- Centre frame of a small joint servo. 30,000 a year; indoors, greased gears.
- Datum: x right as seen from the output end, y up from the underside, z forward from mid-body.
- Covers meet it at z = 8 and −5; outline at the rear 24.7 × 45.2 mm. Clamping screws, 2 mm, at (±9.3, 42.3) and (±10.25, 2.3). The front cover holds the other ends of all shafts, so it must line up.
- Motor: flat can 20 × 15, axis (0, 10.5), face at z = 5, 6 mm nose, M1.6 taps at x = ±6.
- Output bearing 8 × 12 × 2.5 at (0, 35.1), front face z = 1.3, 200 N.
- Gear pins: 1.2 mm at (3.94, 17.06); in a 3.6 mm bush at (−3.65, 16.09); in a 4 mm bush, rear end z = −1.5, at (−2.96, 24.77), 230 N. No pin may reach the board.
- Board: front face z = −3.8, 1.7 mm screws at (±8.2, 36.3). Its sockets' pins, 0.7 mm, at x = ±2.45, ±4.95 and ±7.45, y = 21.9, stand forward to z = −2.

One piece has to hold the motor, three pins, a bearing and the board in register. At 30,000 a year that is a moulding, in PA6-GF30 for stiffness at low mass. It parts at the rear rim: the cavity forms the gear side, the core the motor and board rooms.

A 1.5 mm deck lies on the motor's face and takes its screws and the first two pin seats. Beside it the floor drops to z = 1.3 for the output bearing, which is pressed 0.04 mm tight against a 0.9 mm lip.

The bosses of the bearing and the 4 mm bush would stand at most 0.15 mm apart, too thin for mould steel, so a web joins them. A 0.8 mm floor behind that bush keeps its pin off the board.

Two 2 mm dowels locate the front cover, and four corner tongues the rear one. Thick bosses are cored against sink marks.

The model, in build123d:

```python
"""Middle case."""

from functools import cache
from math import acos, atan2, copysign, cos, degrees, dist, pi, radians, sin, tan
from typing import NamedTuple
from build123d import *

WIDTH, HEIGHT = 24.7, 45.2
TOP_CHAMFER, TOP_BLEND, BOTTOM_RADIUS = 2.8, 1.5, 2.2
FRONT_SEAM = 8
REAR_SEAM = -5
SEAM_BREAK = 0.1
DRAFT = 1
MIDDLE_DRAFT = 0.6
WALL = 1.1
TONGUE, TONGUE_PLAY = (2.2, 1, 1), 0.05  # four tongues locate the rear cover: length, thickness, height
FRONT_INSET = (FRONT_SEAM - REAR_SEAM) * tan(radians(MIDDLE_DRAFT))
OUTPUT, MOTOR = (0, 35.1), (0, 10.5)
MOUNT_X = 20.5 / 2
MOUNT_FRONT = 6.1
MOUNT_REAR = 2.3
TOP_SCREWS = [(side * 9.3, 42.3) for side in (1, -1)]
BOTTOM_SCREWS = [(side * MOUNT_X, MOUNT_REAR) for side in (1, -1)]
FRONT_MOUNTS = [(side * MOUNT_X, MOUNT_FRONT) for side in (1, -1)]
SCREW_HOLE = 2.2
SCREW_BOSS = 2.1
MOTOR_FACE, DECK, FLOOR, FLOOR_THICKNESS = 5, 6.5, 1.3, 1.5
BULKHEAD = (18.1, 19.3)
RIB, RIB_X, BOSS_CORE, FLOOR_BLEND = 0.9, 3, 1.2, 0.25
BOSS_WALL = 1.2
END_PLAY = 0.1
SEAT_PRESS = 0.03
BEARING_PRESS = 0.04
DOWELS = [(MOUNT_X, 38.6), FRONT_MOUNTS[1]]
DOWEL_D = 2
DOWEL_HEIGHT = 2
DOWEL_PAD = 2.8


class Bearing(NamedTuple):
    bore: float
    d: float
    width: float

    @property
    def journal(self):
        return self.bore - 0.01  # the shaft slips in by hand

    @property
    def seat(self):
        return self.d - BEARING_PRESS

    @property
    def relief(self):
        return self.d - 1.4  # the case's lip touches the outer ring only


MR128 = Bearing(8, 12, 2.5)
REAR_BEARING = FLOOR - MR128.width
BEARING_LIP = 0.9
CAN_D = 20
CAN_FLATS = 15
CAN_PLAY = 0.1
NOSE_D = 6
MOTOR_SCREWS = [(side * 6, 0) for side in (1, -1)]
MOTOR_SCREW_D = 1.6
MOTOR_SCREW_HEAD = 3


class Teeth(NamedTuple):
    count: int
    module: float
    shift: float
    addendum: float = 1
    pressure: float = 20
    backlash: float = 0.015  # how much thinner each tooth is cut

    @property
    def pitch_r(self):
        return self.count * self.module / 2

    @property
    def tip_r(self):
        return self.pitch_r + (self.addendum + self.shift) * self.module

    @property
    def root_r(self):
        return self.pitch_r + (self.shift - 1.25) * self.module


SHIFT = 0.5
SHORT_TIP = 0.9
MOTOR_PINION, WHEEL_1 = Teeth(9, 0.3, SHIFT, SHORT_TIP), Teeth(42, 0.3, -SHIFT)
PINION_1, WHEEL_2 = Teeth(9, 0.3, SHIFT, SHORT_TIP), Teeth(42, 0.3, -SHIFT)
STOUT, CLOSE, THIRD_SHIFT, LAST_SHIFT = 25, 0.01, 0.4, 0.3
PINION_2, WHEEL_3 = Teeth(10, 0.3, THIRD_SHIFT, SHORT_TIP, STOUT, CLOSE), Teeth(48, 0.3, -THIRD_SHIFT, 1, STOUT, CLOSE)
PINION_3, OUTPUT_WHEEL = Teeth(10, 0.5, LAST_SHIFT, SHORT_TIP, STOUT, CLOSE), Teeth(33, 0.5, -LAST_SHIFT, SHORT_TIP, STOUT, CLOSE)
PINION_1_Z = (6.9, 13)
PINION_3_Z = (1.5, 10.9)
PRESS = 0.01
EDGE = 0.1
LEAD_IN = 0.15
PIN_D = (1.2, 1.5, 2)
PIN_FOOT = (MOTOR_FACE, MOTOR_FACE, -1.5)
PIN_FLOOR = 0.8  # the first two pins stand on the motor's face, the third on a floor of the middle case
BUSH_D = 4
BUSH_FLANGE = 5
BUSH_Z = (PIN_FOOT[2], FLOOR - 0.2, PINION_3_Z[0] - END_PLAY)
DECK_BUSH_D = 3.6
GEAR_1_ANGLE, GEAR_3_ANGLE = 59, -106


def polar(start, radius, angle):
    return start[0] + radius * cos(radians(angle)), start[1] + radius * sin(radians(angle))


def heading(start, end):
    return degrees(atan2(end[1] - start[1], end[0] - start[0]))


def centres(pinion, wheel):
    return pinion.pitch_r + wheel.pitch_r


def meeting(a, to_a, b, to_b):
    """The point at those distances from a and b, left of the line from a to b."""
    span = dist(a, b)
    return polar(a, to_a, heading(a, b) + degrees(acos((to_a**2 + span**2 - to_b**2) / (2 * to_a * span))))


GEAR_1 = polar(MOTOR, centres(MOTOR_PINION, WHEEL_1), GEAR_1_ANGLE)
GEAR_3 = polar(OUTPUT, centres(PINION_3, OUTPUT_WHEEL), GEAR_3_ANGLE)
GEAR_2 = meeting(GEAR_1, centres(PINION_1, WHEEL_2), GEAR_3, centres(PINION_2, WHEEL_3))
BOARD_THICKNESS = 1.2
BOARD_FRONT = REAR_SEAM + BOARD_THICKNESS
BOARD_SCREWS = [(side * 8.2, 36.3) for side in (1, -1)]
BOARD_SCREW_D = 1.7
BOARD_PILOT = 1.35
BOARD_PILOT_DEPTH = 4.3
UP = (Align.CENTER, Align.CENTER, Align.MIN)
DOWN = (Align.CENTER, Align.CENTER, Align.MAX)


def level(z):
    return Plane.XY.offset(z)


def slope(height, angle):
    return abs(height) * tan(radians(angle))


def outline(z, inset=0, below=None):
    """The case's outline at level z, set in by inset, and cut off at the height below."""
    x, top, corner = WIDTH / 2 - inset, HEIGHT - inset, TOP_CHAMFER - inset * (1 - tan(pi / 8))
    with BuildSketch(level(z)) as sketch:
        Polygon((-x, inset), (x, inset), (x, top - corner), (x - corner, top), (corner - x, top), (-x, top - corner), align=None)
        fillet(sketch.vertices().filter_by_position(Axis.Y, HEIGHT / 2, HEIGHT), TOP_BLEND - inset)
        fillet(sketch.vertices().filter_by_position(Axis.Y, 0, HEIGHT / 2), BOTTOM_RADIUS - inset)
        if below:
            with Locations((0, below)):
                Rectangle(2 * WIDTH, HEIGHT, align=(Align.CENTER, Align.MIN), mode=Mode.SUBTRACT)
    return sketch.sketch


def mirrored(z, half):
    """A shape that is symmetric about X = 0, from its right half as (x, y, corner radius), going up."""
    corners = [*half, *[(-x, y, r) for x, y, r in reversed(half)]]
    with BuildSketch(level(z)) as sketch:
        Polygon(*[corner[:2] for corner in corners], align=None)
        for x, y, r in corners:
            if r:
                fillet(sketch.vertices().sort_by_distance((x, y, 0))[0], r)
    return sketch.sketch


def drafted(sketch, to, angle, parting=None):
    """The sketch extruded to a level, narrowing by the draft angle away from the parting level."""
    start = sketch.face().center().Z
    parting = start if parting is None else parting
    with BuildPart() as prism:
        extrude(sketch, to - start, dir=(0, 0, 1))
        walls = prism.faces() - prism.faces().filter_by(Plane.XY)
        draft(walls, Plane((0, 0, parting), z_dir=(0, 0, to - parting)), angle)
    return prism.part


def room(half, start, to, parting, angle=DRAFT, last=False):
    """Hollows one step of a shell; the last step's floor is blended into its walls."""
    with BuildPart(mode=Mode.PRIVATE) as core:
        add(drafted(mirrored(start, half), to, angle, parting))
        if last:
            fillet(core.faces().sort_by(Axis.Z)[-1 if to > start else 0].edges(), FLOOR_BLEND)
    add(core.part, mode=Mode.SUBTRACT)


def foot(inset, top=MOUNT_REAR + SCREW_BOSS, pad=False, reach=SCREW_BOSS):
    """The lower corners of a room, round the block of the lower case screw and the pad that carries a tongue."""
    x, floor = MOUNT_X - reach, inset + WALL
    long, thick = TONGUE[0] + 0.3, TONGUE[1] + 0.1
    start = [(x - long, floor, 0.3), (x - long, floor + thick, 0.5), (x, floor + thick, 0.3)] if pad else [(x, floor, 0.4)]
    return start + [(x, top, 1.5), (WIDTH / 2 - inset - WALL, top, 0.5)]


def head(inset, pad=False):
    """The upper corners of a room, likewise."""
    (x, y), roof = (v - SCREW_BOSS for v in TOP_SCREWS[0]), HEIGHT - inset - WALL
    long, thick = TONGUE[0] + 0.3, TONGUE[1] + 0.1
    end = [(x, roof - thick, 0.3), (x - long, roof - thick, 0.5), (x - long, roof, 0.3)] if pad else [(x, roof, 0.4)]
    return [(WIDTH / 2 - inset - WALL, y, 0.5), (x, y, 2)] + end


def block(wall_x, at, reach, radius):
    """The corners of a room round a boss or rib that stands out from its side wall."""
    (x, y), blend = at, min(radius, 0.4)
    return [(wall_x, y - reach, blend), (x - reach, y - reach, radius), (x - reach, y + reach, radius), (wall_x, y + reach, blend)]


def tongues():
    """Tongues on the middle case that fit into the four inner corners of the rear cover."""
    long, thick, high = TONGUE
    corners = ((MOUNT_X, WALL + TONGUE_PLAY + thick / 2), (TOP_SCREWS[0][0], HEIGHT - WALL - TONGUE_PLAY - thick / 2))
    with BuildPart() as pegs:
        with BuildSketch(level(REAR_SEAM)):
            with Locations(*[(side * (x - SCREW_BOSS - TONGUE_PLAY - long / 2), y) for x, y in corners for side in (1, -1)]):
                RectangleRounded(long, thick, 0.4)
        extrude(amount=-high)
        chamfer(pegs.edges().group_by(Axis.Z)[0], LEAD_IN)
    return pegs.part


def dowel_pad(at, width, root):
    """A pad round a dowel, from the front seam to its root; it runs along the side wall into the nearest screw's block."""
    with BuildSketch(level(FRONT_SEAM)) as pad:
        with Locations((at[0], at[1] + copysign(DOWEL_D / 2, at[1] - HEIGHT / 2))):
            RectangleRounded(width, width + DOWEL_D, DOWEL_D / 2)
    return drafted(pad.sketch, root, -DRAFT)


def rounds(places, z0, z1, d0, d1=None, mode=Mode.ADD):
    """A round boss or hole at each place, from level z0 to z1; with d1 it tapers."""
    with Locations(*[(*place, min(z0, z1)) for place in places]):
        if d1 is None:
            Cylinder(d0 / 2, abs(z1 - z0), align=UP, mode=mode)
        else:
            low, high = (d0, d1) if z0 < z1 else (d1, d0)
            Cone(low / 2, high / 2, abs(z1 - z0), align=UP, mode=mode)


def post(places, root, tip, d):
    """A moulded boss, d across at its tip, with draft."""
    rounds(places, tip, root, d, d + 2 * slope(tip - root, DRAFT))


def hole(places, mouth, bottom, d, lead=None):
    """A straight hole; lead is the diameter of the chamfer at its mouth."""
    rounds(places, mouth, bottom, d, mode=Mode.SUBTRACT)
    if lead:
        rounds(places, mouth, mouth + (lead - d) / 2 * (1 if bottom > mouth else -1), lead, d, Mode.SUBTRACT)


@cache
def middle_skin():
    """The middle case with its gear side finished, before the motor and board rooms are hollowed."""
    side, dowel_end = WIDTH / 2 - FRONT_INSET - WALL, FRONT_SEAM + DOWEL_HEIGHT
    with BuildPart() as skin:
        add(drafted(outline(REAR_SEAM), FRONT_SEAM, MIDDLE_DRAFT))
        chamfer(skin.faces().sort_by(Axis.Z)[-1].edges(), SEAM_BREAK)
        # gear deck over the motor, and the deeper floor under the output wheel
        room(foot(FRONT_INSET) + head(FRONT_INSET), FRONT_SEAM, DECK, FRONT_SEAM)
        room([(side, BULKHEAD[1], 1)] + head(FRONT_INSET), DECK, FLOOR, FRONT_SEAM, last=True)
        # dowels for the front cover
        for at, root in zip(DOWELS, (FLOOR, DECK)):
            add(dowel_pad(at, DOWEL_PAD, root))
        rounds(DOWELS, FRONT_SEAM, dowel_end, DOWEL_D)
        chamfer(skin.edges().group_by(Axis.Z)[-1], 0.3)
        # the first gear's thrust face, and the seats of its pin, the bushes and the rear bearing
        post([GEAR_1], DECK, PINION_1_Z[0] - END_PLAY, 2 * PINION_1.tip_r)
        hole([GEAR_1], PINION_1_Z[0] - END_PLAY, MOTOR_FACE, PIN_D[0] - PRESS, PIN_D[0] + 2 * LEAD_IN)
        hole([GEAR_2], DECK, MOTOR_FACE, DECK_BUSH_D - SEAT_PRESS, DECK_BUSH_D + 2 * EDGE)
        hole([GEAR_3], FLOOR, BUSH_Z[1], BUSH_FLANGE + 0.2)
        hole([GEAR_3], BUSH_Z[1], BUSH_Z[0], BUSH_D - SEAT_PRESS, BUSH_D + 2 * LEAD_IN)
        hole([OUTPUT], FLOOR, REAR_BEARING, MR128.seat, MR128.d + 0.6)
        hole([OUTPUT], FLOOR, REAR_BEARING - BEARING_LIP, MR128.relief)
        hole([(MOTOR[0] + x, MOTOR[1] + y) for x, y in MOTOR_SCREWS], DECK, MOTOR_FACE, MOTOR_SCREW_D + 0.2, MOTOR_SCREW_HEAD + 0.2)
        rounds(TOP_SCREWS + BOTTOM_SCREWS, REAR_SEAM, FRONT_SEAM, SCREW_HOLE, SCREW_HOLE + 2 * slope(FRONT_SEAM - REAR_SEAM, MIDDLE_DRAFT), Mode.SUBTRACT)
    return skin.part


side, under_floor = WIDTH / 2 - WALL, FLOOR - FLOOR_THICKNESS
guide = CAN_PLAY + slope(MOTOR_FACE - REAR_SEAM, MIDDLE_DRAFT)
rib_top = MOTOR[1] - CAN_FLATS / 2 - guide
bottom_rib = [(RIB_X - RIB / 2, WALL, 0), (RIB_X - RIB / 2, rib_top, 0.3), (RIB_X + RIB / 2, rib_top, 0.3), (RIB_X + RIB / 2, WALL, 0)]
side_rib = block(side, (CAN_D / 2 + guide + RIB / 2, MOTOR[1]), RIB / 2, 0.3)
with BuildPart() as case:
    add(middle_skin())
    add(tongues())
    # room for the board, whose ledges are the bulkhead and two screw bosses
    room(foot(0, pad=True) + head(0, pad=True), REAR_SEAM, BOARD_FRONT, REAR_SEAM, MIDDLE_DRAFT)
    room([(side, BULKHEAD[1], 0.5)] + block(side, BOARD_SCREWS[0], BOARD_SCREW_D, 1.5) + head(0, pad=True), BOARD_FRONT, under_floor, REAR_SEAM, MIDDLE_DRAFT, last=True)
    # motor pocket with four guide ribs
    room(bottom_rib + foot(0, pad=True) + side_rib + [(side, MOTOR[1] + CAN_FLATS / 2 + guide, 0.5)], BOARD_FRONT, MOTOR_FACE, REAR_SEAM, MIDDLE_DRAFT)
    hole([MOTOR], MOTOR_FACE, DECK, NOSE_D + 0.04, NOSE_D + 0.6)
    # bosses of the rear bearing and of the pin bush, and a web between them as high as the bearing's boss
    with BuildPart(mode=Mode.PRIVATE) as bosses:
        post([OUTPUT], under_floor, REAR_BEARING - BEARING_LIP, MR128.d + 2 * BOSS_WALL)
        post([GEAR_3], under_floor, BUSH_Z[0] - PIN_FLOOR, BUSH_D + 2 * BOSS_WALL + 0.4)
        # the floor that keeps the third pin off the board is cut back for the sockets' pins
        with Locations((GEAR_3[0], GEAR_3[1] - PIN_D[2] / 2, BUSH_Z[0])):
            Box(2 * BUSH_D, BUSH_D, PIN_FLOOR, align=(Align.CENTER, Align.MAX, Align.MAX), mode=Mode.SUBTRACT)
        with Locations(Location((*polar(OUTPUT, MR128.d / 2 + BOSS_WALL, GEAR_3_ANGLE), under_floor), (0, 0, GEAR_3_ANGLE))):
            Box(2 * BOSS_WALL, BUSH_D, under_floor - REAR_BEARING + BEARING_LIP, align=DOWN)
        add(middle_skin(), mode=Mode.INTERSECT)
    add(bosses.part)
    hole(BOARD_SCREWS, BOARD_FRONT, BOARD_FRONT + BOARD_PILOT_DEPTH, BOARD_PILOT, BOARD_SCREW_D)
    # the screw bosses and the upper dowel's pad are cored out, against sink marks
    cores = [(way * (side - BOSS_CORE / 2 - 0.2), BOARD_SCREWS[0][1]) for way in (1, -1)]
    rounds(cores, BOARD_FRONT, under_floor, BOSS_CORE + 2 * slope(under_floor - BOARD_FRONT, MIDDLE_DRAFT), BOSS_CORE, Mode.SUBTRACT)
    rounds([(MOUNT_X, DOWELS[0][1] + DOWEL_D / 4)], under_floor, DECK, BOSS_CORE + 2 * slope(DECK - under_floor, DRAFT), BOSS_CORE, Mode.SUBTRACT)

result = case.part
```
